A small spring-loaded clutch in a toy's gearbox needs something to hold its spring down. The coil is 8 mm outside and 6.4 inside, and its upper end must lie at z = 0, where it pushes upward with 12 N at rest and 15 N when the clutch slips. Through it stands an acetal sleeve, 4.2 mm across from z −1.6 up and thicker below. The sleeve's end is melted over to 5.6 mm across, with its underside at z 2.9. A gear passes 7.5 mm from the axis up to z 0.2. 50,000 are needed a year, dropped on by hand in greasy surroundings.

The load is light but never stops, so creep matters more than strength. Acetal holds up well, and a moulded ring is cheap. Under the melted-over end the contact area is about 10 mm², so 15 N gives only 1.5 MPa.

A flange 9 mm across and 1.4 mm thick covers the whole coil and stays well clear of the gear. Below it a nose, 6.2 mm across and 1.5 mm long, centres the spring. Above it a collar rises to z 2.9 and meets the sleeve's formed end, which fixes the spring's length without any setting.

The bore is 4.3 mm, an easy fit on the sleeve, and its lower edge is bevelled so that it finds its way on by hand. The mould parts at the flange's spring face.

The part in OpenSCAD (millimetres):

```openscad
// Clutch cap. The spring's upper end, z = 0 in the brief, lies at z = 8 here.

$fn = 96;

CASE_HALF = 14;
CASE_WALL = 2;
CASE_INSIDE = CASE_HALF - CASE_WALL;
CAP_SEAT_D = 4.2;
SLEEVE_END = CASE_INSIDE - 0.4;
STAKE_H = 0.7;
CLUTCH_SEAT_Z = -1;
CLUTCH_SPRING_FITTED_LENGTH = 9;

seat = CLUTCH_SEAT_Z + CLUTCH_SPRING_FITTED_LENGTH;
bore = CAP_SEAT_D / 2 + 0.05;
end = SLEEVE_END - STAKE_H;

module cap() {
    rotate_extrude()
        polygon([
            [bore + 0.3, seat - 1.5],
            [3.1, seat - 1.5],
            [3.1, seat],
            [4.5, seat],
            [4.5, seat + 1.4],
            [3.3, seat + 1.4],
            [3.3, end],
            [bore, end],
            [bore, seat - 1.2]
        ]);
}

cap();
```
